Each blade of a folding drone propeller turns on one pin. Design the pin.

- It passes, from below, through a 3 mm aluminium plate, a 1 mm nylon washer, a 9 mm grip, another 1 mm washer and another 3 mm plate: 17 mm in all. All load-bearing bores are 6 mm.
- An M5 washer, 1 mm thick, and a locknut 6.2 mm high close the stack on top. Tightening the nut must set the friction on the nylon washers, about 0.2 N m.
- Only 5 mm are free between the lower plate and the spinning motor cap beneath it.
- At 4,400 rpm the grip pulls sideways with 2.8 kN.
- Folding is by hand, some thousands of times. Play shows up as vibration.
- The pin lives in fertiliser mist.
- 36,000 a year.

The pull bends the pin more than it shears it. Half of it, 1,400 N, acts 4.75 mm from the plate's middle, which gives 1,400 × 4.75 / 20.8 mm³ = 320 MPa in a 6 mm shank. Plain mild steel would yield, so I use boron bolt steel, hardened.

At 36,000 a year the blank is cold-headed and the M5 thread rolled. The shank is ground to 5.944 mm, and 0.008 mm of zinc all round brings it to 5.96 mm, which leaves 0.04 mm of play in the bores.

The shank is 16.4 mm long, 0.6 mm less than the stack. The nut therefore presses on the plate and squeezes the nylon washers, instead of stopping on the pin's shoulder. A 1 mm neck separates shank and thread. The end stands 8 mm above the stack, enough for washer and locknut.

The head is 10 mm wide and 3.5 mm high, which leaves 1.5 mm to the motor cap. It has a 4 mm hexagon socket. No key fits into that gap, so the friction is set before the propeller is screwed to the motor, and later only with the propeller taken off. Zinc delays the rust, but fertiliser eats it and folding rubs it off the shank. The pin is therefore drawn out each season, and replaced if it has rusted.

The part in FreeCAD (millimetres):

```python
"""Pivot bolt, drawn upside down: the face under its head lies on z = 0, and its thread points down."""

import math
import FreeCAD as App
import Part
from FreeCAD import Vector

M5 = 5
PIN_PLAY = 0.04
PLATE_T = 3
WASHER_T = 1
TANG_T = 9
HUB_GAP = TANG_T + 2 * WASHER_T
HUB_H = 2 * PLATE_T + HUB_GAP
PIVOT_D, PIVOT_L = 6, HUB_H - 0.6  # the shank is short, so that the nut sets the friction
PIVOT_NECK_L, PIVOT_THREAD_L, PIVOT_HEAD_D, PIVOT_HEAD_H, PIVOT_KEY = 1, 8.6, 10, 3.5, (4, 2.3)


def polar(r, degrees):
    return r * math.cos(math.radians(degrees)), r * math.sin(math.radians(degrees))


def key_socket(z, across, depth):
    points = [Vector(*polar(across / math.sqrt(3), 60 * k), z - depth) for k in range(6)]
    return Part.Face(Part.makePolygon(points + points[:1])).extrude(Vector(0, 0, depth))


length = PIVOT_L
size = M5
thread_l = PIVOT_THREAD_L

shank, neck, end = PIVOT_D - PIN_PLAY, length + PIVOT_NECK_L, length + thread_l
bolt = Part.makeCylinder(PIVOT_HEAD_D / 2, PIVOT_HEAD_H).multiFuse([
    Part.makeCylinder(shank / 2, length, Vector(0, 0, -length)),
    Part.makeCylinder(0.9 * size / 2, neck - length, Vector(0, 0, -neck)),
    Part.makeCylinder(size / 2, end - neck, Vector(0, 0, -end)),
]).removeSplitter()
bolt = bolt.cut(key_socket(PIVOT_HEAD_H, *PIVOT_KEY))

result = bolt
Part.show(result)
```
